A crank that carries a corner of a mower's cutting deck swings 45 degrees on this pin, 800 of which are needed a year. The pin turns with the crank in two flanged bronze bushes of 14 mm bore, pressed into the ends of a tube 43 mm long. Counting from one end of the tube, the stack is: bush flange 2 mm, shims 2 mm, end play 0.5 mm; the same again at the other end, and then the crank, 6 mm thick with a 10.2 mm hole.

The crank must be clamped to the pin by an M10 lock nut at 15 N m, without pinching the bushes. It loads the pin with 320 N at rest and about 1,000 N in jolts, 12.5 mm from the middle of the nearer bush. Wet grass and dust surround it.

Clamping the crank while leaving the bushes free calls for a shoulder. The journal is 52 mm long: 43 for the tube, 4 for the flanges, 4 for the shims and 1 for play. The nut pulls the crank against its end, and the bushes never feel the clamping.

I turn it from C45 and zinc plate it. The journal is 13.94 mm, a running fit in the 14 mm bushes. A jolt bends it at 1,000 N × 12.5 mm / 266 mm³ = 47 MPa, so the bushes set the diameter, not strength.

Beyond the shoulder, 3 mm of plain 10 mm shank centres the crank. A 7.8 mm relief follows, where the thread can run out. The nut's 15 N m makes about 7.5 kN of preload, or 157 MPa in that relief, which is its weakest section. The M10 end is 22 mm long in all, enough for crank and lock nut. The head is a 22 mm hexagon, 8 mm high.

CAD program (CadQuery, mm):

```python
"""Rear pivot bolt."""

from math import sqrt
import cadquery as cq

PIVOT_D = 14
BUSH_FLANGE = 2
PIVOT_TUBE_L = 43
END_PLAY = 0.5
SHIM_T = 2
PIVOT_AF, PIVOT_HEAD, PIVOT_THREAD_L = 22, 8, 22


def half_section(*corners):
    """The section (radius, z) of a round piece."""
    return cq.Workplane("XZ").polyline(corners).close()


def hexagon(af, z0, z1):
    """A hexagon with its corners chamfered at both ends."""
    corner = af / sqrt(3)
    drop = min(0.8 * (corner - af / 2), (z1 - z0) / 4)
    envelope = half_section(
        (0, z0), (af / 2, z0), (corner + 0.01, z0 + drop),
        (corner + 0.01, z1 - drop), (af / 2, z1), (0, z1),
    ).revolve(360, (0, 0, 0), (0, 1, 0))
    return (
        cq.Workplane("XY")
        .workplane(offset=z0)
        .polygon(6, 2 * corner)
        .extrude(z1 - z0)
        .intersect(envelope)
    )


JOURNAL_D, RELIEF_D, RELIEF_AT = PIVOT_D - 0.06, 7.8, 3
REAR_SHOULDER = PIVOT_TUBE_L + 2 * (BUSH_FLANGE + SHIM_T + END_PLAY)
shoulder = REAR_SHOULDER

r, tip = JOURNAL_D / 2, -shoulder - PIVOT_THREAD_L
relief = -shoulder - RELIEF_AT
shank = half_section(
    (0, 0), (r, 0), (r, 0.5 - shoulder), (r - 0.5, -shoulder), (5, -shoulder),
    (5, relief), (RELIEF_D / 2, relief), (RELIEF_D / 2, relief - 3),
    (5, relief - 3), (5, tip + 1), (4, tip), (0, tip),
).revolve(360, (0, 0, 0), (0, 1, 0))
bolt = hexagon(PIVOT_AF, 0, PIVOT_HEAD).union(shank)

result = bolt
```
